- Ties two upright frame profiles together in a robot's tower, so that they act as one column.
- Profiles: both 30 × 30 mm, touching side by side, outer faces flush. Centre lines are 30 mm apart.
- Each has a slot along its centre line with an M5 nut in it.
- Datum: the line where the profiles touch; the nuts are 15 mm to either side.
- Room: the pair's face is 60 mm wide.
- Load: about 100 N trying to part the profiles when the robot brakes with its mast up.
- Indoors, hidden by covers.
- 200 a year, four per robot.

A flat strap is enough, since both faces are flush. It is laser-cut from 3 mm 5052 sheet with no further work.

The holes are 5.5 mm and 30 mm apart, one over each slot. The load is small: 100 N on the net section of (28 − 5.5) × 3 = 67.5 mm² is 1.5 MPa, and 100 N on a 5 mm screw in 3 mm of sheet is 6.7 MPa. Thickness is thus a matter of handling and not of strength.

At 56 mm long the plate stays 2 mm inside the profiles' edges at both ends. Its 28 mm height gives it a seat on the slot's lips above and below each screw. With one screw in each profile the plate could turn like a link, so it is only the screws' friction that resists the two profiles sliding past each other. Corners are rounded to 3 mm. It has no top or bottom and no hand, so all four are fitted without looking.

The part in OpenSCAD (millimetres):

```openscad
// Link plate.

$fn = 96;

eps = 0.01;
sides = [-1, 1];  // along x
clear_m5 = 5.5;   // ISO 273, medium

length = 56;
width = 28;
thickness = 3;
corner_r = 3;

post = 30;

module outline() {
    offset(r = corner_r)
        square([length - 2 * corner_r, width - 2 * corner_r], center = true);
}

difference() {
    linear_extrude(thickness)
        outline();

    for (s = sides)
        translate([s * post / 2, 0, -eps])
            cylinder(d = clear_m5, h = thickness + 2 * eps);
}
```
